Each rod eye on our robot rocks on a 50 mm pin, with one of these parts on either side of its bearing. Datum is the pin's shoulder, at least 56 mm across, against which the part's back lies; a lock nut clamps the whole stack. The needle bearing (50 × 72 × 40 mm) begins 10 mm from the shoulder. Its inner ring is 58 mm outside and must be clamped; its outer ring must float against an acetal ring of 57.8 × 69 × 1 mm. The eye's face is 5 mm from the shoulder. In it sits a lip seal, 78 mm outside, that runs on 70 mm. A second acetal ring, 70.4 × 92 × 1 mm, lies between eye and part. Rod forces of up to 14 kN pass through the bearing, not through this part. If a bearing breaks up, the eye must stay on its pin. 7,200 a year.

One stepped washer can clamp, seal and retain, so I give each step one job. The front step is 57.5 mm across and 1.2 mm high. It touches only the inner ring, and the 1 mm acetal ring round it keeps 0.2 mm of play, so the outer ring floats.

Behind it, a 70 mm hub carries the seal's lip. The flange at the back is 92 mm across and 3.8 mm thick. That leaves 1.2 mm to the eye for the second ring, again with 0.2 mm of play. The flange is wider than the eye's 72 mm bore and its 78 mm seal recess, so the eye can't slip off if the bearing fails.

The bore is 50.2 mm, which slides over the pin by hand. At 7,200 a year the washer suits a lathe: C45 tube, turned and parted off, then tumbled and zinc plated. The hub needs more, because the rocking lip would wear through zinc on soft steel. It is induction hardened to at least 45 HRC before plating, and the plated washer is baked to drive out hydrogen. Last, the hub is plunge-ground where the lip runs, to 70 mm and Ra 0.2 to 0.8 µm; grease keeps rust off the bare steel there.

CAD program (build123d, mm):

```python
"""Support washer."""

import math
from typing import NamedTuple
from build123d import *

class Turned(NamedTuple):
    """A round piece along z: from `start`, each step of the outside and of the bore is (diameter, the z at which it ends)."""
    start: float
    outside: tuple
    inside: tuple = ()
    edge: float = 0.5
    threads: tuple = ()  # (number of the outside step, pitch)

    def thread_spans(self):
        starts = (self.start, *(z for _, z in self.outside[:-1]))
        return [(round(self.outside[k][0]), starts[k], self.outside[k][1], pitch) for k, pitch in self.threads]


EYE_SEAL = (70, 78, 5)
EYE_RECESS = 5
PIN_WASHER_T = 10
PIN_WASHER_STEP = 1.2
EYE_RING = (70.4, 92, 1)
PIN_FLANGE_T = PIN_WASHER_T - PIN_WASHER_STEP - EYE_RECESS
PIN_WASHER = Turned(0, ((EYE_RING[1], PIN_FLANGE_T), (EYE_SEAL[0], PIN_WASHER_T - PIN_WASHER_STEP), (57.5, PIN_WASHER_T)), ((50.2, PIN_WASHER_T),), 0.3)


def rounded(points, radius=0):
    with BuildSketch() as outline:
        area = sum(a[0] * b[1] - a[1] * b[0] for a, b in zip(points, (*points[1:], points[0])))
        Polygon(*(points if area > 0 else points[::-1]), align=None)
        if radius:
            fillet(outline.vertices(), radius)
    return outline.sketch


def spun(points, face=Plane.XY, radius=0):
    """A body of revolution about the face's normal from points (radius, height); corners off the axis may be rounded."""
    with BuildPart() as body:
        with BuildSketch(Plane.XZ) as half:
            add(rounded(points))
            if radius:
                fillet([v for v in half.vertices() if v.X > 0], radius)
        revolve(axis=Axis.Z)
    return face.location * body.part


def drill_point(d):
    """The height of a twist drill's 118 degree point."""
    return d / 2 / math.tan(math.radians(59))


def machine(*patterns):
    """Cuts holes in the part that is being built."""
    cutters = []
    for holes in patterns:
        r, c, deep = holes.d / 2, holes.lead_in, holes.depth + holes.through
        wall = [(0, 1), (r + c + 1, 1), (r, -c), (r, -deep)] if c else [(0, 2), (r, 2), (r, -deep)]
        if holes.through or holes.kind in ("bore", "sink"):
            floor = [(0, -deep)]
        elif holes.kind == "drill":
            floor = [(0, -deep - drill_point(holes.d))]
        else:
            d, drilled = holes.pilot
            floor = [(d / 2, -deep), (d / 2, -drilled), (0, -drilled - drill_point(d))]
        cutter = spun(wall + floor)
        cutters += [place * cutter for place in holes.places()]
    if cutters:
        add(cutters, mode=Mode.SUBTRACT)


def contour(start, steps, edge, way):
    """The (radius, z) corners of a turned outside (way 1) or bore (way -1), each outer corner chamfered."""
    points, z0 = [], start
    for k, (d, z1) in enumerate(steps):
        before, after = (way * (d - steps[j][0]) / 2 if 0 <= j < len(steps) else edge for j in (k - 1, k + 1))
        low, high = (d / 2 - way * (step if step < edge + 0.1 else edge) for step in (before, after))
        points += [(low, z0), (d / 2, z0 + edge)] if before >= edge else [(d / 2, z0)]
        points += [(d / 2, z1 - edge), (high, z1)] if after >= edge else [(d / 2, z1)]
        z0 = z1
    return [p for p, q in zip(points, (None, *points)) if q is None or math.dist(p, q) > 1e-6]


def half_section(piece):
    """The sketch of a turned piece, to be revolved about z."""
    end = piece.outside[-1][1]
    bore = contour(piece.start, piece.inside, piece.edge, -1)
    if not bore:
        bore = [(0, piece.start), (0, end)]
    elif piece.inside[-1][1] < end:
        d, floor = piece.inside[-1]
        bore = bore[:-2] + [(d / 2, floor), (0, floor), (0, end)]
    return Plane.XZ * rounded(contour(piece.start, piece.outside, piece.edge, 1) + bore[::-1])


def turned(piece, *holes):
    with BuildPart() as part:
        revolve(half_section(piece), Axis.Z)
        machine(*holes)
    return part.part


result = turned(PIN_WASHER)
```
